- Sits on the front of a suction head, where head and arm overlap. It has two jobs: to take the screws that hold the two together, and to keep an air tube in place.
- Datum: the middle between the screws, on the head's front face.
- Two M4 screws come through from behind, 10 mm to each side, and stand 6 mm out of the face.
- A tube of 5 mm lies on the face and passes between them, turned 103 degrees clockwise from the line of the screws, as seen from the front. It carries vacuum and must stay open, but may not creep.
- A disc held by the head lies 9 mm in front of the face and must not be touched.
- 200 a year.

The bar is a double nut with a tunnel. I mill it from 6061-T6, 27.5 x 9 mm and 7 mm high, which gives the M4 screws 6 mm of thread and keeps 2 mm away from the disc.

For the tube there is a slot across the underside, turned to its 103 degrees so that it isn't kinked. The slot is 6 mm wide but only 4.7 deep. Tightening the screws flattens the tube by 0.3 mm, enough to stop it creeping, and the spare width lets it spread without closing. Above the slot 2.3 mm of metal remains, but only 0.8 at the two long edges, where the front's bevel takes 1.5.

The front is bevelled, and falls away toward the four corners. After milling the bar is tumbled, so the slot has no sharp edge to cut the tube, and then anodised.

The model, in CadQuery:

```python
"""Clamp bar. The origin is the brief's datum; the bar's front points to -z, so the slot is open at the top."""

import math
import cadquery as cq

ROW_PITCH = 10
ROW_ANGLE = 93
TUBE = 5
HEAD_ANGLE = 196
BAR_L, BAR_W, BAR_H, BAR_BEVEL, BAR_FACETS, BAR_FACET_ANGLE = 27.5, 9, 7, 1.5, (15, 7), 60

BAR_TAP = 4
BAR_TAPS = [(k * ROW_PITCH, 0) for k in (-1, 1)]
BAR_SLOT, BAR_SKEW = (TUBE + 1, TUBE - 0.3), HEAD_ANGLE - ROW_ANGLE  # the slot pinches the tube, which crosses the bar at this angle


def bar_facets():
    """The bar's front falls away from this rhombus toward its four corners."""
    length, width = BAR_FACETS
    height = BAR_H + 1
    inradius = length * width / math.hypot(length, width)
    growth = 1 + height * math.tan(math.radians(BAR_FACET_ANGLE)) / inradius
    rhombus = [(length, 0), (0, width), (-length, 0), (0, -width)]
    return (
        cq.Workplane("XY", origin=(0, 0, -BAR_H))
        .polyline(rhombus)
        .close()
        .workplane(offset=height)
        .polyline([(x * growth, y * growth) for x, y in rhombus])
        .close()
        .loft(ruled=True)
    )


slot = (
    cq.Workplane("XY")
    .rect(2 * BAR_W, BAR_SLOT[0])
    .extrude(-BAR_SLOT[1])
    .rotate((0, 0, 0), (0, 0, 1), BAR_SKEW)
)

bar = (
    cq.Workplane("XY")
    .rect(BAR_L, BAR_W)
    .extrude(-BAR_H)
    .faces("<Z")
    .edges()
    .chamfer(BAR_BEVEL)
    .intersect(bar_facets())
    .cut(slot)
    .pushPoints(BAR_TAPS)
    .hole(BAR_TAP, BAR_H)
)

result = bar
```
